Two padded rolls under the skull pull a patient's neck in a traction chair. Each needs a rigid core on the end of an M12 stud, which enters it by 15 mm. The finished roll is 58 mm in diameter at the stud end and 35 mm long, and tapers by 20° toward the patient's midline. Its foam is moulded separately and glued on, and a 1 mm cover is drawn round to the back. When wound fully out, the core's back rests on a 25 mm square steel boss. The skull presses across the roll's axis with up to 205 N. The foam must not depend on glue for that force. Plan for 120 a year.

The load comes from the side, so the core needs a broad flank under the foam. Then the skull presses foam against metal, and the glue only keeps it in place.

I turn it from 6061 and anodise it. The body is 38 mm in diameter, which leaves 9 mm of foam below the cover, and narrows to 22 mm at the tip, roughly following the roll's taper. The core is 27 mm long, so its end is padded too.

Before the cone starts there is a cylindrical land, 6 mm long. The lathe grips the part there for the second side, after the hub has been turned and tapped.

The hub on the back is 24 mm in diameter and 3 mm high. It meets the boss and leaves room round it for the cover's hem. The M12 thread is 15 mm deep and ends blind, so the tip stays closed.

The model, in FreeCAD:

```python
"""Neck roll core. The skull presses the foam onto its flank, so that no glue carries the pull."""

import FreeCAD as App
import Part
from FreeCAD import Vector

PITCH = {3: 0.5, 4: 0.7, 5: 0.8, 6: 1, 8: 1.25, 10: 1.5, 12: 1.75, 16: 1.5}  # coarse threads, but M16 is a fine one
NECK_CORE, NECK_HUB, NECK_LAND, NECK_STUD = (38, 22, 27), (24, 3), 6, (65, 15)  # core: root, tip, length; stud: length, of which in the core


def tapped(shape, d, depth):
    """A blind thread, with the tap drill's run-out under it."""
    core, end = round(d - PITCH[d] + 0.01, 1), depth + 3 * PITCH[d]
    thread = Part.makeCylinder(d / 2, depth)
    drill = Part.makeCylinder(core / 2, end)
    point = Part.makeCone(core / 2, 0, 0.3 * core, Vector(0, 0, end))
    return shape.cut(thread.multiFuse([drill, point]))


def neck_core_form():
    (root, tip, length), (hub, back) = NECK_CORE, NECK_HUB
    shoulder = back + NECK_LAND
    form = Part.makeCylinder(hub / 2, back).multiFuse([
        Part.makeCylinder(root / 2, NECK_LAND, Vector(0, 0, back)),
        Part.makeCone(root / 2, tip / 2, length - shoulder, Vector(0, 0, shoulder)),
    ]).removeSplitter()
    return form.makeFillet(5, [e for e in form.Edges if e.CenterOfMass.z > length - 0.01])


core = tapped(neck_core_form(), 12, NECK_STUD[1])

result = core
Part.show(result)
```
